The crossbeam of a milling portal runs up and down on two profile rails, one behind each post. The posts are welded hollow sections with 6 mm walls, too thin and too uneven to hold a rail. Design the seat between post and rail.

The rail is 23 mm wide and 623 mm long, held by M6 screws every 60 mm, eleven in all. An end buffer, 20 mm long, butts against each rail end and is also held by an M6 screw, 10 mm beyond that end. Carriages 48 mm wide pass 6 mm above the rail's foot and load it with less than 0.5 kN each. The two rails stand 816 mm apart and must lie in one plane and parallel after the portal is welded. Each needs an edge to be pushed against. Two per portal, 24 a year.

Welding distorts the posts, so the accurate face has to be cut afterwards. I weld on a flat bar of S235, 40 mm wide, 663 mm long and 12 mm thick. Both bars are then milled in one set-up of the finished portal, which puts the two seats in one plane.

Milling takes 2 mm off most of the width and leaves a shoulder 8.5 mm wide along one side. The rail is pushed against it and so runs straight. The shoulder is 2 mm high and passes 4 mm under the carriages.

Thirteen M6 threads, eleven for the rail and two for the buffers, go through the remaining 10 mm. They are tapped on through the post's wall, which adds 6 mm of thread. The length covers both buffers. Turned end for end, the same bar serves on the other post.

CAD program (FreeCAD, mm):

```python
"""Rail pad."""

import FreeCAD as App
import Part
from FreeCAD import Vector

X = Vector(1, 0, 0)
GUIDE_25 = dict(width=23, block=(48, 84), pitch=60)
STOP_T = 20
LIFT_RANGE = [-240, 30]
LIFT_CARRIAGE_Z = (817, 1086)
LIFT_GUIDE_Z = [z + travel + way * GUIDE_25["block"][1] / 2 for z, travel, way in zip(LIFT_CARRIAGE_Z, LIFT_RANGE, (-1, 1))]
SEAT_T = 10
SEAT_STOCK = 2
RAIL_PAD_HALF = 20


def guide_holes(guide, ends):
    """Heights of a rail's screws, centred on its length."""
    count = int((ends[1] - ends[0] - 20) // guide["pitch"])
    return [sum(ends) / 2 + guide["pitch"] * (k - count / 2) for k in range(count + 1)]


def stop_holes(ends):
    return [ends[0] - STOP_T / 2, ends[1] + STOP_T / 2]


def make_rail_pad():
    """Origin on the post, level with the rail's middle. Both pads are milled to seat and shoulder in one set-up of the welded portal."""
    middle, half = sum(LIFT_GUIDE_Z) / 2, GUIDE_25["width"] / 2
    long = LIFT_GUIDE_Z[1] - middle + STOP_T
    pad = Part.makeBox(SEAT_T + SEAT_STOCK, 2 * RAIL_PAD_HALF, 2 * long, Vector(-SEAT_T - SEAT_STOCK, -RAIL_PAD_HALF, -long))
    seat = Part.makeBox(SEAT_STOCK, half + RAIL_PAD_HALF, 2 * long, Vector(-SEAT_T - SEAT_STOCK, -half, -long))
    holes = [
        Part.makeCylinder(6 / 2, SEAT_T, Vector(-SEAT_T, 0, z - middle), X)
        for z in guide_holes(GUIDE_25, LIFT_GUIDE_Z) + stop_holes(LIFT_GUIDE_Z)
    ]
    return pad.cut(seat).cut(holes)


result = make_rail_pad()
Part.show(result)
```
